You are designing the lid of the air manifold worn on the back of the wrist; 20,000 a year. It hides the joints, holds the distributor still and takes the tug on the hose.

Datum: centre of the underside, x toward the elbow, y up, z toward the thumb. The distributor is a tube of 8.4 mm lying along z at y = 9, from z = -22 to about 25. Four 7 mm tubes leave toward the fingers at z = 18, 6, -6 and -18, and need slight room to swing. One 7 mm hose leaves toward the elbow at z = -18; a crimped ring holds it on its barb. The thumb's tube, also 7 mm, leaves at the +z end, slanting down.

The base plate, 46.6 x 52.6 mm and 1.6 mm thick, fits inside your rim. It has similar supports for the distributor, and two 2.2 mm screws come up through it at x = 12, z = 8 and -8, past seats at y = 3.6. Stay within 56 x 62 x 20 mm; sleeves pass over it.

I make it a shallow dome in ABS, 50 x 56 x 18 mm with 1.6 mm walls. Sleeves pass over it, so the sides lean by 4 degrees, which also frees it from the mould, and the edges are rounded.

All the tubes leave through notches that are open at the rim. They can be laid in first, and the lid closes over them. The branch notches are 8.2 mm wide, 0.6 mm of play a side. They widen slightly toward the rim, and still leave at least 3.2 mm of wall between tubes 12 mm apart. The hose's notch is only 6.3 mm: it pinches the 7 mm hose by 0.35 mm a side. Over a 1.6 mm wall, soft rubber grips with just a few newtons, so this steadies the hose but doesn't stop a real tug. That reaches the barb, where the crimped ring holds the hose, and goes from the distributor through its saddles into the lid and the base.

Two ribs come down between the tubes and end in saddles of the distributor's radius, which press it onto the base's supports. Two bosses, 4.8 mm in diameter, reach down to the screws' seats at y = 3.6. Their pilot holes are a little under 1.9 mm, for screws that form their own thread.

The model, in build123d:

```python
"""Manifold cover."""

import math
from build123d import *

BELLOWS = {
    "thumb": ["Shallow folds"] * 4 + ["Deep folds", "Thumb tip folds"],
    "index": ["Shallow folds"] + ["Knuckle folds"] * 2 + ["Deep folds"] * 2 + ["Tip folds"],
    "middle": ["Shallow folds"] + ["Knuckle folds"] * 3 + ["Mid folds", "Tip folds"],
    "ring": ["Shallow folds"] + ["Knuckle folds"] * 3 + ["Mid folds", "Tip folds"],
    "little": ["Deep folds", "Shallow folds"] + ["Knuckle folds"] * 3 + ["Tip folds"],
}
DIGITS = list(BELLOWS)
FINGERS = DIGITS[1:]
TUBE_OD = 7
MANIFOLD_L, MANIFOLD_H, MANIFOLD_BOW, MANIFOLD_R, MANIFOLD_DRAFT = 50, 18, 2.5, 6, 4
MANIFOLD_W = 56
MANIFOLD_WALL = 1.6
PORT_PITCH = 12
PORT_Y = 9
GALLERY_D = 8.4
PORTS = {digit: (1.5 - k) * PORT_PITCH for k, digit in enumerate(FINGERS)}
REAR_PORTS = {"hose": -1.5 * PORT_PITCH}
MANIFOLD_SCREWS, SMALL_SCREW, SCREW_SEAT = [(12, -8), (12, 8)], (2.2, 6.5), 3.6
BRANCH_PLAY = 0.6
HOSE_NOTCH = 6.3
RIB = 1.3


def rod(d, place, length, angle=0):
    """A pin along the z of place."""
    return Solid.make_cone(d / 2, d / 2 - length * math.tan(math.radians(angle)), length, Plane(place)) if angle else Solid.make_cylinder(d / 2, length, Plane(place))


BARBS = [Pos(0, 0, z) * Rot(0, 180, 0) for z in PORTS.values()] + [Pos(0, 0, z) for z in REAR_PORTS.values()]


def manifold_plan(shrink=0.0, y=0.0):
    """The manifold's outline, with bowed sides and a bowed front, at height y."""
    x, z = MANIFOLD_L / 2 - shrink, MANIFOLD_W / 2 - shrink
    with BuildSketch(Plane((0, y, 0), x_dir=(1, 0, 0), z_dir=(0, 1, 0))) as plan:
        with BuildLine():
            front, side = -x + MANIFOLD_BOW, z - MANIFOLD_BOW
            Line((x, -side), (x, side))
            ThreePointArc((x, side), (0, z), (front, side))
            ThreePointArc((front, side), (-x, 0), (front, -side))
            ThreePointArc((front, -side), (0, -z), (x, -side))
        make_face()
        fillet(plan.vertices(), MANIFOLD_R - 0.6 * shrink)
    return plan.sketch.face()


def up(x, y, z):
    return Pos(x, y, z) * Rot(-90, 0, 0)


def manifold_dome(wall=0.0, below=0.0):
    height, lean = MANIFOLD_H - wall, math.tan(math.radians(MANIFOLD_DRAFT))
    with BuildPart() as dome:
        loft([manifold_plan(wall - below * lean, -below), manifold_plan(wall + height * lean, height)], ruled=True)
        fillet(dome.edges().group_by(Axis.Y)[-1], 2.2 - wall)
    return dome.part


def tube_slots():
    """The notches that the six tubes pass through."""
    slots = []
    for name, place in zip([*PORTS, *REAR_PORTS, "thumb"], [*BARBS, Rot(0, -90, 0)]):
        half = HOSE_NOTCH / 2 if name == "hose" else TUBE_OD / 2 + BRANCH_PLAY
        with BuildPart() as slot:
            with BuildSketch(Plane.YZ.offset(MANIFOLD_L / 2 - 9)):
                Polygon((-1, -half - 0.3), (PORT_Y, -half), (PORT_Y, half), (-1, half + 0.3), align=None)
                with Locations((PORT_Y, 0)):
                    Circle(half)
            extrude(amount=14)
        slots.append(slot.part.moved(place))
    return slots


def saddles(y0, y1):
    """Two ribs that grip the distributor between its barbs."""
    ribs = []
    for z in (-PORT_PITCH, PORT_PITCH):
        with BuildPart() as rib:
            with BuildSketch(Plane((0, y0, z), x_dir=(1, 0, 0), z_dir=(0, math.copysign(1, y1 - y0), 0))):
                Rectangle(GALLERY_D + 3, RIB)
            extrude(amount=abs(y1 - y0), taper=0.6)
            with Locations((0, PORT_Y, z)):
                Cylinder(GALLERY_D / 2, 4, mode=Mode.SUBTRACT)
        ribs.append(rib.part)
    return ribs


top = MANIFOLD_H - MANIFOLD_WALL + 0.2
with BuildPart() as cover:
    add(manifold_dome())
    add(manifold_dome(MANIFOLD_WALL, 1), mode=Mode.SUBTRACT)
    add(tube_slots(), mode=Mode.SUBTRACT)
    add(saddles(top, PORT_Y + 1.5))
    for x, z in MANIFOLD_SCREWS:
        add(rod(4.8, Pos(x, top, z) * Rot(90, 0, 0), top - SCREW_SEAT, 0.6))
        add(rod(0.85 * SMALL_SCREW[0], up(x, SCREW_SEAT, z), top - SCREW_SEAT - 2, 0.6), mode=Mode.SUBTRACT)

result = cover.part
```
